- Two of these, side by side, carry a drone's batteries, camera and lower scanner between its landing legs.
- All neighbours sit on the flat top and are held by M3 screws on the centreline. Positions from mid-length:
  - hanging clamps, 12 mm wide across the beam: ±249.2 and ±272.2 mm
  - battery trays: -160.5, -103.5, 33.5 and 90.5 mm
  - camera plate: 131 and 189 mm
  - scanner bracket: -92 and -74 mm
  - stop-button bracket: -232 mm
- The load is 2.3 kg in all, shared by both beams, in a 3 g landing. Clamp centres are 521 mm apart.
- The legs, spreading, pull along each beam with up to 140 N at each end, 12 mm above its top.
- People lift the aircraft near the ends. Dry outdoor use, 60 a year.

Thirteen screws need a flat top and nuts that a spanner can reach. A channel open downward gives both; a closed tube would hide the nuts.

Stock 6063-T6 channel, 15 x 15 x 1.2 mm, is enough. With its whole 34 N share at mid-span, the moment is 34 x 521 / 4 = 4.4 N m, or about 37 MPa through a screw hole. The 140 N pull adds only 3 MPa directly; acting 18 mm above the section's centre, it also bends the beam by 2.5 N m, but against the sag. The 12.6 mm inside takes an M3 lock nut, and the 15 mm top carries the full width of the clamps.

The beam is sawn, then milled to 566 mm, which leaves about 11 mm beyond the last screw. All holes are 3.4 mm on one line, drilled in the same set-up as the ends. The end edges are broken 0.3 mm, because hands go there.

CAD program (CadQuery, mm):

```python
"""Cross beam."""

import math
import cadquery as cq

M3_CLEAR = 3.4
EDGE_BREAK = 0.3  # round the ends of the channels, where a hand carries the aircraft
TIE_CLAMP_PITCH = 23
TRACK = 856
SPLAY = 29
COLLAR_S = 345
SIN = math.sin(math.radians(SPLAY))
TIE_X = TRACK / 2 - COLLAR_S * SIN
RAIL_L = 566
RAIL_W = 15
RAIL_WALL = 1.2
BATTERY_X = (-132, 62)
TRAY_PITCH = 57
CAMERA_X = 171
TRIPOD_X = -11
CAMERA_PITCH = 58
CAMERA_PLATE_X = CAMERA_X + TRIPOD_X
BRACKET_X = -83
BRACKET_PITCH = 18
STOP_X = -232
TIE_BOLTS_X = [side * TIE_X + k * TIE_CLAMP_PITCH / 2 for side in (1, -1) for k in (-1, 1)]
TRAY_BOLTS_X = [x + k * TRAY_PITCH / 2 for x in BATTERY_X for k in (-1, 1)]
CAMERA_BOLTS_X = [CAMERA_PLATE_X + k * CAMERA_PITCH / 2 for k in (-1, 1)]
BRACKET_BOLTS_X = [BRACKET_X + k * BRACKET_PITCH / 2 for k in (-1, 1)]
RAIL_HOLES_X = sorted([*TIE_BOLTS_X, *TRAY_BOLTS_X, *CAMERA_BOLTS_X, *BRACKET_BOLTS_X, STOP_X])


def channel(length, width, height, wall):
    """A channel along x with its back on z = 0, open downward."""
    outer = width / 2
    inner = outer - wall
    return (
        cq.Workplane("YZ")
        .polyline([
            (-outer, -height),
            (-outer, 0),
            (outer, 0),
            (outer, -height),
            (inner, -height),
            (inner, -wall),
            (-inner, -wall),
            (-inner, -height),
        ])
        .close()
        .extrude(length / 2, both=True)
        .faces("|X")
        .edges()
        .chamfer(EDGE_BREAK)
    )


result = (
    channel(RAIL_L, RAIL_W, RAIL_W, RAIL_WALL)
    .copyWorkplane(cq.Workplane("XY"))
    .pushPoints([(x, 0) for x in RAIL_HOLES_X])
    .hole(M3_CLEAR)
)
```
